A 200 V motor on a vacuum pump needs a splash-proof (IP44) box for its switch and wiring. Datum: the box's middle, on the underside of its floor, 2 mm above the motor's seats. The motor's 58 x 60 mm terminal well is centred at x = -50.5, under a foam gasket. M4 threads lie at x = -80.5 and -20.5, y = ±39, and at x = 4.5, y = ±35.

The front wall takes a 22.2 x 30.2 mm snap-in switch at x = 67, 26 mm up, and an M16 gland at x = -68, 19 mm up. The back takes M12 gland holes at x = 38 and 66, 22 mm up, and M4 screws at x = -18 and -70, 20 mm up. The +x end takes M4 screws at y = -32 and 20, 22 mm up. Those M4 screws carry capacitors of about 0.2 kg. A screwed lid closes the top. 3,000 a year.

Live parts inside call for an insulating, flame-retardant box, and the many openings for a moulding: PC-ABS V0, 186 x 120 x 50 mm, with 2.5 mm walls and 1.5° draft. Slides form the holes in the walls.

Plastic creeps under a tight screw, so each of the six floor bosses is bored 8.2 mm for a metal sleeve that takes the preload. The bosses reach 2 mm below the floor, which sets how far the foam is squeezed, and ribs tie them to the walls. A window in the floor opens onto the terminal well.

Four corner posts take the lid's screws in 2.9 mm holes. They are cored from below to avoid sink marks, with 2.5 mm left between core and screw hole, so water finds no way through. Inside, the walls meet the floor and posts in a 1.25 mm radius. The front has a slanted hollow low down, with two drilling dimples.

The part in CadQuery (millimetres):

```python
"""Switch box."""

import math
import cadquery as cq

DRAFT = 1.5
PLASTIC = 2.5
INSIDE_R = PLASTIC / 2
JOINT_X = -52
HOUSING_L = 70
ADAPTOR_L = 24
ADAPTOR_PAD = 5
PEDESTAL_Z = 69.5
WELL = (60, 58)
STEADY_X = 55  # the frame's second seat for the switch box, from the pedestal's middle
WELL_SEAL_GAP = 2
SWITCH_BOX, SWITCH_BOX_H, SWITCH_BOX_X, SWITCH_BOX_R = (186, 120), 50, 167, 7
LID_SCREWS = [(x, y) for x in (-86.5, 86.5) for y in (-53.5, 53.5)]
SWITCH_CUT = (22.2, 30.2)
MAINS_GLAND, LEAD_GLAND = 16, 12  # threads
BRACKET_HOLES = [(16, 0), (68, 0)]
ADAPTOR_X = JOINT_X + HOUSING_L
MOTOR_X = ADAPTOR_X + ADAPTOR_L + ADAPTOR_PAD
WELL_X = MOTOR_X + PEDESTAL_Z - SWITCH_BOX_X
WELL_SCREWS, STEADY_SCREWS = [(x, y) for x in (-30, 30) for y in (-39, 39)], [(STEADY_X, y) for y in (-35, 35)]
FLOOR_SCREWS, FLOOR_BOSS, SLEEVE_D, SLEEVE_L = WELL_SCREWS + STEADY_SCREWS, 12, 8, 10  # metal sleeves take the screws' preload
SPRUE_D = 5  # under the box's middle; its stub is cut off level with the bosses, 5 mm over the motor
WAYS = {"+X": (1, 0, 0), "-X": (-1, 0, 0), "+Y": (0, 1, 0), "-Y": (0, -1, 0)}


def tan(degrees):
    return math.tan(math.radians(degrees))


def up(z):
    """The level plane at that height, looking up."""
    return cq.Plane(origin=(0, 0, z), xDir=(1, 0, 0), normal=(0, 0, 1))


def down(z):
    """The level plane at that height, looking down."""
    return cq.Plane(origin=(0, 0, z), xDir=(1, 0, 0), normal=(0, 0, -1))


def box_wall(way, along, z):
    """A place on the outside of the switch box's drafted wall."""
    out = cq.Vector(*WAYS[way])
    across = cq.Vector(0, 0, 1).cross(out)
    half = SWITCH_BOX[way[1] == "Y"] / 2 - (SWITCH_BOX_H - z) * tan(DRAFT)
    return cq.Plane(
        origin=out * half + across * along + cq.Vector(0, 0, z),
        xDir=across,
        normal=out - cq.Vector(0, 0, tan(DRAFT)),
    )


SWITCH_AT, GLAND_AT = box_wall("-Y", 67, 26), box_wall("-Y", -68, 19)
BRACKETS_AT = [box_wall("+X", -48, 22), box_wall("+Y", 2, 20)]
LEAD_GLANDS_AT = [box_wall("+Y", -66, 22), box_wall("+Y", -38, 22)]
CENTRE = [(0, 0)]


def pad(plane, at, size, height, radius=0, taper=DRAFT):
    """Drafted bosses (size: a diameter) or blocks with round corners (size: two sides) that stand on a plane."""
    places = cq.Workplane(plane).pushPoints(at)
    if radius:
        outline = cq.Sketch().rect(*size).vertices().fillet(radius)
        return places.placeSketch(outline).extrude(height, taper=taper)
    return places.circle(size / 2).extrude(height, taper=taper)


def wall_cut(place, at, size, radius=0):
    """Openings through the wall, wider towards the outside."""
    inside = cq.Plane(
        origin=place.toWorldCoords((0, 0, -PLASTIC - 0.1)), xDir=place.xDir, normal=place.zDir
    )
    return pad(inside, at, size, PLASTIC + 1, radius, -2.2)


def box_scoop(grow):
    """The slanted hollow low in the switch box's front."""
    front = -SWITCH_BOX[1] / 2
    sections = []
    for z, mouth, back, deep in ((-1, 84, 57, 12.5), (27, 61, 59, -0.5)):
        m, b = (mouth + grow) / 2, (back + grow) / 2
        points = [(-m, -1), (m, -1), (b, deep), (-b, deep)]
        sections.append(
            cq.Wire.makePolygon(
                [cq.Vector(x - 3.5, y + front + 1.1 * grow, z) for x, y in points], close=True
            )
        )
    return cq.Workplane(obj=cq.Solid.makeLoft(sections, True))


def box_form(inset):
    """The switch box filled solid, less inset on walls and floor."""
    size = [v - 2 * inset for v in SWITCH_BOX]
    form = pad(down(SWITCH_BOX_H), CENTRE, size, SWITCH_BOX_H - inset, SWITCH_BOX_R - inset)
    return form.cut(box_scoop(inset))


floor, deep = up(PLASTIC), SWITCH_BOX_H - PLASTIC
inner = SLEEVE_L - WELL_SEAL_GAP - PLASTIC
posts = [(x + math.copysign(4, x), y + math.copysign(4, y)) for x, y in LID_SCREWS]


def rounded_inside(edge):
    """The edges round the floor, and the upright ones where the posts meet the walls."""
    c = edge.Center()
    upright = edge.BoundingBox().zlen > deep - 2
    beside_post = upright and (abs(c.x) > 88 or abs(c.y) > 55)
    return c.z < PLASTIC + 0.001 or beside_post


room = box_form(PLASTIC).cut(pad(floor, posts, (17, 17), deep, 4.5, 0.6))
room = room.edges().filter(rounded_inside).fillet(INSIDE_R)

box = (
    box_form(0)
    .cut(room)
    .cut(pad(up(0), LID_SCREWS, 5.5, SWITCH_BOX_H - 15.5, taper=0.6))  # the posts are cored from below
    .cut(pad(down(SWITCH_BOX_H), LID_SCREWS, 2.9, 13, taper=0.5))
    .cut(pad(up(0), [(WELL_X, 0)], WELL[::-1], PLASTIC, 4, 0))
)

feet = [(WELL_X + x, y) for x, y in FLOOR_SCREWS]  # bosses that stand on the motor, ribbed to the walls
ribs = pad(floor, [(x, y + math.copysign(17, y)) for x, y in feet], (1.8, 24), inner - 0.5, 0.6, 1)
box = box.union(ribs.intersect(box_form(1)))
for plane, high in ((floor, inner), (down(PLASTIC), SLEEVE_L - inner)):
    box = box.union(pad(plane, feet, FLOOR_BOSS, high, taper=1))
    box = box.cut(pad(plane, feet, SLEEVE_D + 0.2, high, taper=-1))
box = box.union(pad(down(0), CENTRE, SPRUE_D, WELL_SEAL_GAP))

box = box.cut(wall_cut(SWITCH_AT, CENTRE, (SWITCH_CUT[0], SWITCH_CUT[1] + 0.2), 0.3))
for places, at, d in (
    ([GLAND_AT], CENTRE, MAINS_GLAND + 0.2),
    (LEAD_GLANDS_AT, CENTRE, LEAD_GLAND + 0.2),
    (BRACKETS_AT, BRACKET_HOLES, 4.5),
):
    for place in places:
        box = box.cut(wall_cut(place, at, d))

# drilling dimples in the scoop
dimples = (
    cq.Workplane("XY", origin=(-3.5, -SWITCH_BOX[1] / 2 + 1.7, 12))
    .rarray(42, 1, 2, 1)
    .sphere(4.8)
)
result = box.cut(dimples)
```
